One per machine, 300 a year: the carrier for the worm that drives a welding turntable. Zero is the mesh point on the worm's axis; x points to the wheel, y runs back along the worm, z is up.

The worm is 46 mm outside and 50 mm long. Its front taper bearing is 47 mm outside with the cup's back at y = -61, and is set by shims. The rear one is 35 mm, cup back at y = 56. The wheel is 191 mm across, 22 mm wide, centred at x = 110.3; a 170 mm housing stands above it on the same axis.

A gearbox bolts on at y = 64: 55 mm spigot 2.5 mm long, M6 threads on a 65 mm circle at 0, 90, 180 and 270 degrees. The worm's end alone must centre it. The whole unit hangs under a plate at z = 68, in a guide 1 mm deep and 128.15 mm long in y. It must slide in x to set backlash, held by M8 screws from above. A cover lies at z = -43, with a 16 mm hole at x = -14, y = 0 for a grease nipple and its gun. Thrust reaches 3.1 kN either way.

I machine a solid block, flame-cut from S235 slab, 76 × 128 × 109 mm. It needs no pattern, and its foot is faced first so that both bearing seats can be bored from it in one set-up. The 128 mm length fits the guide, whose ends take the thrust, while four M8 threads in the foot clamp it wherever the mesh is right.

The front bore is 47 mm and runs past the worm, so the 46 mm thread goes in from the front. It steps to 35 mm for the rear cup and 29 mm for the shaft. A flat cap on four M5 screws holds the front cup and its shims.

A cylindrical relief of 98 mm radius opens the block to the wheel with 2.5 mm to spare, and clears the housing above. It also removes the place of one gearbox screw, so three are used, sunk from the front in 11 mm counterbores. The rear face has a 56 mm recess, 3.5 mm deep, that keeps the spigot free. A grease nipple screws in from below.

The model, in FreeCAD:

```python
"""Worm housing."""

from math import asin, cos, degrees, pi, radians, sin

import FreeCAD as App
import Part
from FreeCAD import Vector

PITCH = {4: 0.7, 5: 0.8, 6: 1, 8: 1.25, 10: 1.5, 16: 2}
CORE = {4: 3.3, 5: 4.2, 6: 5, 8: 6.8, 10: 8.5, 16: 14}
CLEAR = {4: 4.5, 5: 5.5, 6: 6.6, 8: 9, 10: 11, 16: 17.5}
COUNTERBORE = {6: 11, 8: 15, 10: 18}  # DIN 974
LEAD_IN = 0.6
HEAD_TOP = 75
TOP_T = 12
TOP_UNDER = HEAD_TOP - TOP_T


class WormGear:
    """Normal module, the wheel's teeth, face width and outside diameter, the worm's pitch diameter and length."""

    def __init__(self, module, teeth, face, outside, worm_d, length):
        self.module, self.teeth, self.face, self.outside, self.worm_d, self.length = module, teeth, face, outside, worm_d, length
        self.helix = degrees(asin(module / worm_d))
        self.lead = pi * module / cos(radians(self.helix))
        self.wheel_r = teeth * self.lead / 2 / pi
        self.centres = self.wheel_r + worm_d / 2


TABLE_GEAR = WormGear(3, 60, 22, 191, 40, 50)  # 160 N m press the bronze flanks with about 240 MPa
WORM_W = -5
FRONT_BEARING = (20, 47, 15.25, 12)
REAR_BEARING = (15, 35, 11.75, 10)
REAR_CUP_V = 56
CASE_X, CASE_HALF, CASE_DROP, CASE_RELIEF_R, CASE_STEP, CASE_BORE, CASE_RECESS = (-42, 34), 64, 40, 98, 42, 29, (56, 3.5)
CASE_SCREWS, CASE_TAP, GEARBOX_SEAT = [(x, v) for x in (-30, -2) for v in (-45, 45)], 16, 20
GUIDE_DEPTH = 1
CAP_TAP = 10
CAP_SCREWS = [(x, y) for x in (-21, 21) for y in (-21, 21)]
NIPPLE_X = -14
NIPPLE_TAP = 8
GEARBOX_PCD = 65
UP, DOWN = Vector(0, 0, 1), Vector(0, 0, -1)
INWARD = Vector(0, 1, 0)  # from the front face into the housing


def polar(r, angle):
    return r * cos(radians(angle)), r * sin(radians(angle))


def circle_of(pcd, count, first=0):
    return [polar(pcd / 2, first + 360 * k / count) for k in range(count)]


def tapped(d, depth, mouth, direction):
    """A blind tapped hole from its mouth along direction, drilled three pitches deeper."""
    return [
        Part.makeCylinder(d / 2, depth, mouth, direction),
        Part.makeCylinder(CORE[d] / 2, depth + 3 * PITCH[d], mouth, direction),
    ]


def lead_in(d, mouth, direction):
    """A chamfer on the mouth of a bore, from the mouth along direction."""
    return Part.makeCone(d / 2 + LEAD_IN, d / 2, LEAD_IN, mouth, direction)


GEARBOX_HOLES = circle_of(GEARBOX_PCD, 4)
GEARBOX_SCREWS = GEARBOX_HOLES[1:]  # the worm wheel passes in front of the fourth hole

REAR_CUP_SEAT = REAR_BEARING[1] - 0.03
CASE_TOP = TOP_UNDER + GUIDE_DEPTH - WORM_W
CASE_HEIGHT = CASE_DROP + CASE_TOP

housing = Part.makeBox(CASE_X[1] - CASE_X[0], 2 * CASE_HALF, CASE_HEIGHT, Vector(CASE_X[0], -CASE_HALF, -CASE_DROP))
cuts = [Part.makeCylinder(CASE_RELIEF_R, CASE_HEIGHT, Vector(TABLE_GEAR.centres, 0, -CASE_DROP))]

# both cup seats are bored in one set-up; the front cup slides, to be set by its shim
front = Vector(0, -CASE_HALF, 0)
cuts += [
    Part.makeCylinder(CASE_BORE / 2, 2 * CASE_HALF, front, INWARD),
    Part.makeCylinder(FRONT_BEARING[1] / 2, CASE_HALF + CASE_STEP, front, INWARD),
    Part.makeCylinder(REAR_CUP_SEAT / 2, CASE_HALF + REAR_CUP_V, front, INWARD),
    lead_in(FRONT_BEARING[1], front, INWARD),
]
for x, z in CAP_SCREWS:
    cuts += tapped(5, CAP_TAP, Vector(x, -CASE_HALF, z), INWARD)
for x, z in GEARBOX_SCREWS:
    mouth = Vector(x, -CASE_HALF, z)
    cuts += [
        Part.makeCylinder(CLEAR[6] / 2, 2 * CASE_HALF, mouth, INWARD),
        Part.makeCylinder(COUNTERBORE[6] / 2, 2 * CASE_HALF - GEARBOX_SEAT, mouth, INWARD),
    ]

# clears the gearbox's spigot, so that the worm alone centres the gearbox
cuts.append(Part.makeCylinder(CASE_RECESS[0] / 2, CASE_RECESS[1], Vector(0, CASE_HALF, 0), -INWARD))

for x, y in CASE_SCREWS:
    cuts += tapped(8, CASE_TAP, Vector(x, y, CASE_TOP), DOWN)

nipple = Vector(NIPPLE_X, 0, -CASE_DROP)
cuts += [
    Part.makeCylinder(6 / 2, NIPPLE_TAP, nipple, UP),
    Part.makeCylinder(CORE[6] / 2, CASE_DROP, nipple, UP),
]

for tool in cuts:
    housing = housing.cut(tool)

result = housing.removeSplitter()
Part.show(result)
```
